- Foot of a turbomolecular pump; it leads exhaust to a side outlet. 300 a year.
- Heights are from its underside, angles from the outlet.
- Top, at 62 mm: a housing 316 across with a 199.9 register 4 deep. Exhaust falls from a ring 160 to 171 across. Inside that stands the bearing column: flange 136, register 105.9 and 5 deep.
- Outlet stub: 59 flange, 32 bore, axis 31 high, face 151 from the pump's axis.
- Bottom cover: 140 across, seated at 10.
- Nitrogen: G1/8 fitting at 42°, 24 high, feeding the space under the column.
- Heater: M12, 10 x 48 mm, 150 W. Water: 8 mm tube in a hoop of 256 mm, 10 high, between two 20 mm blocks.
- Controller: its lid lies 2 mm below.
- Chlorine-bearing gas; by-products solidify below 60 °C.
- A crash may twist the pump with an estimated 14 to 21 kN m.

Heat has to reach the exhaust path, so I use 6061-T6, which conducts well. The ring channel, well and registers share one axis and are turned on a vertical lathe. Ports and notches are milled, then the base is nickel-plated against chlorine.

The channel is 140 to 200 mm across and 32 deep, directly under the falling gas. The 32 mm outlet bore runs in to 75 mm from the axis and opens into it. The heater's hole stands 7 mm outside the channel's wall, close to where deposits would form.

The 6 mm nitrogen bore passes 3 mm below the channel's floor, so purge and exhaust stay apart. The water tube lies in a groove open to the underside, outside the vacuum.

Twelve M6 screws on 298 mm hold 12 × 20.1 × 480 × 0.149 = 17 kN m in shear. That doesn't cover the whole crash estimate, so the pump must not be held here. Anchor holes in the base's side would invite just that, and leave the joint 4 kN m short in the worst crash, so there are none. Hold the pump by its inlet flange.

CAD program (FreeCAD, mm):

```python
"""Base."""

import FreeCAD as App
import Part
from FreeCAD import Vector
from math import cos, radians, sin

PITCH = {3: 0.5, 4: 0.7, 5: 0.8, 6: 1, 8: 1.25, 10: 1.5, 12: 1.5, 9.73: 0.907, 13.16: 1.337}
TAP_DEPTH = {3: 7, 4: 11, 5: 12, 6: 14, 8: 16, 10: 18, 12: 11, 9.73: 10, 13.16: 12}
G18 = 9.73
EDGE = 0.5
X, Y, Z = Vector(1, 0, 0), Vector(0, 1, 0), Vector(0, 0, 1)
FLIP = App.Placement(Vector(), App.Rotation(X, 180))


def polar(r, angle):
    return (r * cos(radians(angle)), r * sin(radians(angle)))


def circle(r, count, start=0):
    return [polar(r, start + 360 * k / count) for k in range(count)]


def ring(inner, outer, height):
    return [(inner, 0), (outer, 0), (outer, height), (inner, height)]


def lifted(points, z):
    return [(r, h + z) for r, h in points]


def radial(r, angle, z):
    """A place on the side of the pump, with its z pointing outward."""
    return App.Placement(Vector(), App.Rotation(Z, angle)) * App.Placement(Vector(r, 0, z), App.Rotation(Y, 90))


Z_BASE = 86
Z_HOUSING = 148
WELL_R = 53
COLUMN_SCREWS = circle(61, 6)
HOUSING_SEAL = (220, 3)
COVER_SEAL = (110, 2.5)
BASE_R = 158
EXHAUST_FROM, EXHAUST_TO, EXHAUST_FLOOR = 70, 100, 30
HOUSING_SCREWS = circle(149, 6, 15 - 3.5) + circle(149, 6, 15 + 3.5)  # bear less than a crash, so the side has no anchor holes
BASE_H = Z_HOUSING - Z_BASE
COVER_R = 70
COVER_SEAT = 10
BASE = [(WELL_R, COVER_SEAT), (COVER_R + 0.5, COVER_SEAT), (COVER_R + 0.5, 0), (BASE_R, 0), (BASE_R, BASE_H),
        (EXHAUST_TO, BASE_H), (EXHAUST_TO, EXHAUST_FLOOR), (EXHAUST_FROM, EXHAUST_FLOOR), (EXHAUST_FROM, BASE_H), (WELL_R, BASE_H)]
PORT_X, PORT_Z, PORT_D, PORT_SPOT, PORT_DEPTH = 151, 31, 32, 60, 76
PURGE_ANGLE = 42
PURGE_Z = 24
PURGE_R = 156
PURGE_D = 6
PURGE_SPOT = 18
PORT, PURGE = radial(PORT_X, 0, PORT_Z), radial(PURGE_R, PURGE_ANGLE, PURGE_Z)
HEATER_AT, HEATER_D, HEATER_L = (0, 112), 10, 48
THERMISTOR_AT = (50, 135)
PUMP_SCREWS = [(-60, -80), (90, -46), (45, 104), (-45, 104)]  # hold the controller, clear of its electronics
COVER_SCREWS = circle(64, 6, 30)
STUB_SCREWS = circle(25, 4, 45)
HOOP_R = 128
TUBE_D = 8
HOOP_ENDS = (-41, -19)
BLOCK_L, BLOCK_W, BLOCK_H, BLOCK_BACK = 40, 20, 20, 8
BLOCKS = [App.Placement(Vector(), App.Rotation(Z, angle)) * App.Placement(Vector(HOOP_R, 0, BLOCK_H / 2), App.Rotation()) * turn
          for angle, turn in zip(HOOP_ENDS, (App.Placement(), FLIP))]
NOTCH, NOTCH_R = [(-BLOCK_BACK - 5, -0.1), (BLOCK_L, -0.1), (BLOCK_L, BLOCK_W + 0.1), (-BLOCK_BACK - 5, BLOCK_W + 0.1)], 4.5
HOOP_GROOVE = ring(HOOP_R - TUBE_D / 2 - 0.15, HOOP_R + TUBE_D / 2 + 0.15, (BLOCK_H + TUBE_D) / 2)
SEAM_ANGLE = HOOP_ENDS[0] + 4  # the seams of the turned faces run through the first notch


def half_section(points, edge=EDGE):
    """A turned section, counter-clockwise in (r, z), with its square outer corners broken."""
    points = [Vector(r, 0, z) for r, z in points]
    outline = []
    for a, b, c in zip(points[-1:] + points, points, points[1:] + points[:1]):
        back, on = (a - b).normalize(), (c - b).normalize()
        if edge and b.x > 0 and back.cross(on).y > 0.999:
            outline += [b + back * edge, b + on * edge]
        else:
            outline.append(b)
    return Part.Face(Part.makePolygon(outline + outline[:1]))


def turned(points, edge=EDGE):
    return half_section(points, edge).revolve(Vector(), Z, 360).rotated(Vector(), Z, SEAM_ANGLE)


def seal_groove(seal, z, way=-1):
    bore, cord = seal
    return lifted(ring(bore / 2, bore / 2 + 1.4 * cord, 0.75 * cord), z + min(0, way * 0.75 * cord))


def at(points, z=0, turn=App.Placement()):
    return [App.Placement(Vector(x, y, z), App.Rotation()) * turn for x, y in points]


def drilled(body, places, d, depth):
    drill = Part.makeCylinder(d / 2, depth, Vector(0, 0, -depth))
    return body.cut([drill.transformed(place.toMatrix()) for place in places])


def tap_drill(d):
    return round(d - PITCH[d] + 0.001, 1)


def tapped(body, places, d):
    depth = TAP_DEPTH[d]
    body = drilled(body, places, d, depth)
    return drilled(body, places, tap_drill(d), depth + 2 * PITCH[d])


part = turned(BASE)
part = part.cut(turned(seal_groove(HOUSING_SEAL, BASE_H), 0))
part = part.cut(turned(seal_groove(COVER_SEAL, COVER_SEAT, 1), 0))
part = part.cut(turned(HOOP_GROOVE, 0))

corners = [Vector(x, y, -BLOCK_H / 2) for x, y in NOTCH]
notch = Part.Face(Part.makePolygon(corners + corners[:1])).extrude(Vector(0, 0, BLOCK_H))
notch = notch.makeFillet(NOTCH_R, [e for e in notch.Edges if e.BoundBox.ZLength > BLOCK_H / 2])
for block in BLOCKS:
    part = part.cut(notch.transformed(block.toMatrix()))

part = drilled(part, [PORT * FLIP], PORT_SPOT, BASE_R - PORT_X + 1)
part = drilled(part, [PORT], PORT_D, PORT_DEPTH)
part = tapped(part, [PORT * p for p in at(STUB_SCREWS)], 4)
part = drilled(part, [PURGE * FLIP], PURGE_SPOT, 4)
part = tapped(part, [PURGE], G18)
part = drilled(part, [PURGE], PURGE_D, PURGE_R - WELL_R + 2)
part = tapped(part, at(HOUSING_SCREWS, BASE_H), 6)
part = tapped(part, at(COLUMN_SCREWS, BASE_H), 5)
part = tapped(part, at(COVER_SCREWS, COVER_SEAT, FLIP), 5)
part = tapped(part, at(PUMP_SCREWS, 0, FLIP), 8)
part = tapped(part, at([THERMISTOR_AT], 0, FLIP), 6)
part = tapped(part, at([HEATER_AT], 0, FLIP), 12)
part = drilled(part, at([HEATER_AT], 0, FLIP), HEATER_D, HEATER_L + 2)

result = part.removeSplitter()
Part.show(result)
```
